We need the insulation between a motor coil and the slot that it lies in. The stator stack is 87 mm long and has 24 slots, so the yearly number is 72,000.

Measured from the stator's axis, a slot begins at radius 29.2, where it is 5.2 mm wide, behind tooth tips that leave a mouth of 2.2 mm. It widens between teeth of constant 2.5 mm thickness and ends in a round floor at radius 43, with a floor radius of 3.86. Allow 0.04 mm of varnish against the iron. The slot's area is 88 mm², and the coil of 92 turns of 0.67 mm wire wants as much of it as it can get.

The coil runs from a 460 V drive and the iron is earthed. Where the coil leaves the stack it must not reach the iron's edge across the surface. The winding may run at up to 130 °C. A separate wedge closes the slot's open side.

The liner has to cover both flanks and the floor and take little room. PET film is tough enough to be pushed into the slot and can be die cut flat, then formed hot into a channel.

I choose 0.25 mm. The film's path round the slot is about 32 mm, so it costs 8 of the 88 mm². The outside follows the slot with 0.04 mm left for varnish. Its two edges end at radius 29.24, just under the shoulders of the teeth, which keep it from creeping out towards the bore.

The length is 93 mm, so 3 mm stands out at each end of the stack. That is the surface path from coil to iron. The section is the same all the way, so the piece can go in from either end.

CAD program (OpenSCAD, mm):

```openscad
/* Slot liner. */

$fn = 96;

LAMINATIONS = 174;
LAMINATION_T = 0.5;
STACK_L = LAMINATIONS * LAMINATION_T;
SLOTS = 24;
TOOTH_W = 2.5;
SLOT_ANGLE = 360 / SLOTS;
SLOT_NECK = 29.2;
SLOT_FLOOR = 43;
VARNISH = 0.04;
LINER_T = 0.25;
LINER_OVER = 3;
LINER_L = STACK_L + 2 * LINER_OVER;

function slot_half_width(r, inset = 0) =
    r * tan(SLOT_ANGLE / 2) - (TOOTH_W / 2 + inset) / cos(SLOT_ANGLE / 2);

SLOT_LEAN = sin(SLOT_ANGLE / 2);
SLOT_R = (SLOT_FLOOR * SLOT_LEAN - TOOTH_W / 2) / (1 + SLOT_LEAN);  // the round floor, tangent to both teeth
SLOT_CENTRE = SLOT_FLOOR - SLOT_R;

// A slot along x from start to its round floor, less inset on the flanks and the floor.
module slot_room(start, inset = 0) {
    r = SLOT_R - inset;
    wide = slot_half_width(start, inset);
    end = 90 + SLOT_ANGLE / 2;
    steps = 2 * ceil($fn * end / 360);
    polygon(concat(
        [for (i = [0 : steps])
            let (a = end * (2 * i / steps - 1))
            [SLOT_CENTRE + r * cos(a), r * sin(a)]],
        [[start, wide], [start, -wide]]
    ));
}

LINED = VARNISH + LINER_T;  // the liner's inside, from the iron
LINER_FROM = SLOT_NECK + VARNISH;  // its edges lie under the teeth's shoulders

linear_extrude(height = LINER_L)
    difference() {
        slot_room(LINER_FROM, VARNISH);
        slot_room(SLOT_NECK, LINED);
    }
```
